Two of these doors close one end of a clean-air hood, and people must see through them. Heights count from the floor of the lower groove.

- Lower groove: 7 mm wide, 4 mm deep. Upper groove: 7 mm wide, its mouth at 773 mm and its floor at 784 mm.
- The posts stand 850 mm apart. The two doors run in grooves whose centres are 24 mm apart, and must overlap when shut.
- Each door must lift out by hand for cleaning, without tools.
- A bought bow pull with two M5 threads 100 mm apart sits near one upright edge, centred at 259 mm.
- A bar magnet of 50 x 6 x 6 mm works a switch over the middle of the shut door. It must stay hidden in the upper groove.
- Sliding takes less than 30 N.
- We need 100 a year. Cleaning is with water-based agents only.

Height is the size that matters. To lift out, the door must clear 4 mm of lower groove before it meets the upper floor at 784 mm, so it must be under 780 mm. At 779 mm it lifts 5 mm, clears by 1 mm, and still stands 6 mm inside the upper groove at rest.

A width of 440 mm gives two doors an overlap of 2 x 440 - 850 = 30 mm.

I laser-cut it from 6 mm clear acrylic, which leaves 1 mm of play in the grooves. The sheet weighs 2.45 kg. At a friction of 0.3 it slides with about 7 N.

A notch of 50.2 x 6 mm in the middle of the top edge takes the magnet flush, and its depth equals the part of the door that the groove hides. Two 5.5 mm holes for the pull lie 32 mm from the edge. The corners are rounded to 2 mm.

The model, in build123d:

```python
"""End door."""

from collections import namedtuple
from functools import cache
from build123d import *

P = 40
TABLE_Z = 815
LINTEL_Z = 1640
PANE = 6
TRACK_H = 18
LOW_GROOVE, TOP_GROOVE, DOOR_LIFT = 4, 11, 5  # a door lifts clear of its lower groove and swings out
DOOR_Z = TABLE_Z + TRACK_H - LOW_GROOVE
DOOR_H = LINTEL_Z - P / 2 - TRACK_H + TOP_GROOVE - DOOR_LIFT - DOOR_Z
END_DOOR = 440
PULL_Z = 1088
PULL_PITCH = 100
PULL_IN = 32
DOOR_MAGNET = (50, 6)
UP = (0, 0, 1)
CUT = Mode.SUBTRACT
CLEARANCE = {2.5: 2.9, 3: 3.4, 4: 4.5, 5: 5.5, 6: 6.6, 8: 9}
HEAD_ROOM = {2.5: 5, 3: 6.5, 4: 8, 5: 10, 6: 11, 8: 14}
DRILL_POINT = 0.3  # of the diameter, at 118 degrees
Bore = namedtuple("Bore", "at along d depth blind tap tap_depth seat seat_depth sink ream", defaults=(False, 0, 0, 0, 0, 0, False))


def cleared(at, along, m, depth, seat_depth=0):
    """A clearance hole, counterbored if a depth is given for the head."""
    return Bore(at, along, CLEARANCE[m], depth, seat=HEAD_ROOM[m] * bool(seat_depth), seat_depth=seat_depth)


def place(at, z=UP, x=None):
    return Location(Plane(origin=at, z_dir=z, x_dir=x) if x else Plane(origin=at, z_dir=z))


def drill(bores):
    """Cuts the holes from the piece that is being built."""
    cutters = []
    for b in bores:
        r = b.d / 2
        mouth = [(r, 0)]
        if b.tap:
            mouth = [(b.tap / 2, 0), (b.tap / 2, b.tap_depth), (r, b.tap_depth)]
        elif b.seat:
            mouth = [(b.seat / 2, 0), (b.seat / 2, b.seat_depth), (r, b.seat_depth)]
        if b.sink:
            mouth[:1] = [(b.sink / 2, 0), (mouth[0][0], b.sink / 2 - mouth[0][0])]
        end = [(r, b.depth)] if mouth[-1][1] < b.depth else []
        outline = [(0, 0), *(mouth if end else mouth[:-1]), *end, (0, b.depth + DRILL_POINT * b.d * b.blind)]
        section = Face(Wire.make_polygon([(radius, 0, z) for radius, z in outline]))
        cutters.append(Solid.revolve(section, 360, Axis.Z).moved(place(b.at, b.along)))
    add(cutters, mode=CUT)


def block(xs, ys, zs, mode=Mode.ADD):
    with Locations((sum(xs) / 2, sum(ys) / 2, sum(zs) / 2)):
        Box(abs(xs[1] - xs[0]), abs(ys[1] - ys[0]), abs(zs[1] - zs[0]), mode=mode)


def both(size):
    return (-size / 2, size / 2)


def plate(length, width, thickness, corner, bores=(), at=(0, 0)):
    """A plate on z = 0 with round corners and its holes."""
    with BuildPart() as piece:
        with BuildSketch():
            with Locations(at):
                RectangleRounded(length, width, corner)
        extrude(amount=thickness)
        if bores:
            drill(bores)
    return piece.part


def door_holes(width):
    return [cleared((width / 2 - PULL_IN, y, 0), UP, 5, PANE) for y in both(PULL_PITCH)]


DOOR_TOP = DOOR_Z + DOOR_H - PULL_Z


def door(width, bores):
    """About the height of its pull, which is at its right."""
    with BuildPart() as leaf:
        add(plate(width, DOOR_H, PANE, 2, bores, (0, DOOR_TOP - DOOR_H / 2)))
        block(both(DOOR_MAGNET[0] + 0.2), (DOOR_TOP - DOOR_MAGNET[1], DOOR_TOP), (0, PANE), CUT)
    return leaf.part


@cache
def make_end_door():
    return door(END_DOOR, door_holes(END_DOOR))


result = make_end_door()
```
